Please design the edge band for the top plate of a firefighting drone. Crews grab and bump this plate, and its cut edge is bare. The band should cover the edge and mark the machine in red.

The plate is 2.5 mm aluminium. From its centre, the right-hand outline runs through (145, ±325), (244, ±296), (306, ±228) and (298, ±135), with 8 mm corner radii. The left side mirrors it. Cover each side from x = 140 outward; leave the rest of the front and rear edges free. Nothing may hang below the plate's underside.

It lives outdoors in sun, rain and smoke, and carries no load beyond knocks. We need 200 a year, one for each side.

Sun and a lasting red point to ASA, coloured right through, so scratches don't show another colour. At 200 a year I rout it from sheet; a mould over 600 mm long would never pay.

The band follows the plate's outline, 2 mm outside it and 10 mm inside, and is 6 mm thick. A rebate 2.8 mm deep takes the plate's edge and 0.3 mm of glue, so the band, once bonded, ends flush with the underside. That leaves a 3.2 mm lip on top, wide enough to bond, and a 1.85 mm skirt over the cut edge. The glue must stay elastic: over the band's 654 mm and a change of 40 °C, ASA would move about 1.9 mm more than aluminium, 0.9 mm at each end. A glue film of 0.3 mm can't follow that far and holds most of it back; this strains the ASA by 0.3%, some 6 MPa, where it yields at about 40, and the glue's give eases the shear at the ends. The film also lifts the band by 0.3 mm, so a rebate only as deep as the plate, 2.5 mm, would leave that much of the cut edge bare. Hence the 2.8 mm; 0.3 mm beads in the glue keep the skirt from hanging below the plate.

The rebate is 0.15 mm larger than the plate all round, so the band drops on without forcing. It is cut with the rebate facing up, so both levels come from one side. Moved 10 mm inward, the outline loses its 8 mm corner radii, which would leave six sharp inside corners along the band's inner edge that a router can't cut; they are rounded to 3 mm, for a 6 mm cutter. The same piece, turned half round, fits the other side of the plate.

The model, in OpenSCAD:

```openscad
// Trim. A red band that laps over the top plate's edge.

$fn = 96;

PLATE_T = 2.5;
RIM = [[145, 325], [244, 296], [306, 228], [298, 135]];  // a quarter of the plates' outline
TRIM_FROM = 140;
TRIM_OUT = 2;
TRIM_IN = 10;
TRIM_T = 6;
CUTTER_R = 3;  // the router's cutter
GLUE_T = 0.3;  // the film between plate and lip
eps = 0.01;

// Rounds outer and inner corners alike.
module outline(points, r) {
    offset(r = r) offset(r = -2 * r) offset(delta = r) polygon(points);
}

module rim() {
    half = concat(
        [for (p = RIM) [p.x, -p.y]],
        [for (i = [len(RIM) - 1 : -1 : 0]) RIM[i]]
    );
    outline(concat(half, [for (p = half) -p]), 8);
}

module band() {
    intersection() {
        difference() {
            offset(r = TRIM_OUT) rim();
            // too far in and back again, which rounds the corners
            offset(r = CUTTER_R) offset(r = -TRIM_IN - CUTTER_R) rim();
        }
        translate([TRIM_FROM, -400]) square([400, 800]);
    }
}

difference() {
    linear_extrude(TRIM_T) band();
    translate([0, 0, -eps])
        linear_extrude(PLATE_T + GLUE_T + eps) offset(r = 0.15) rim();
}
```
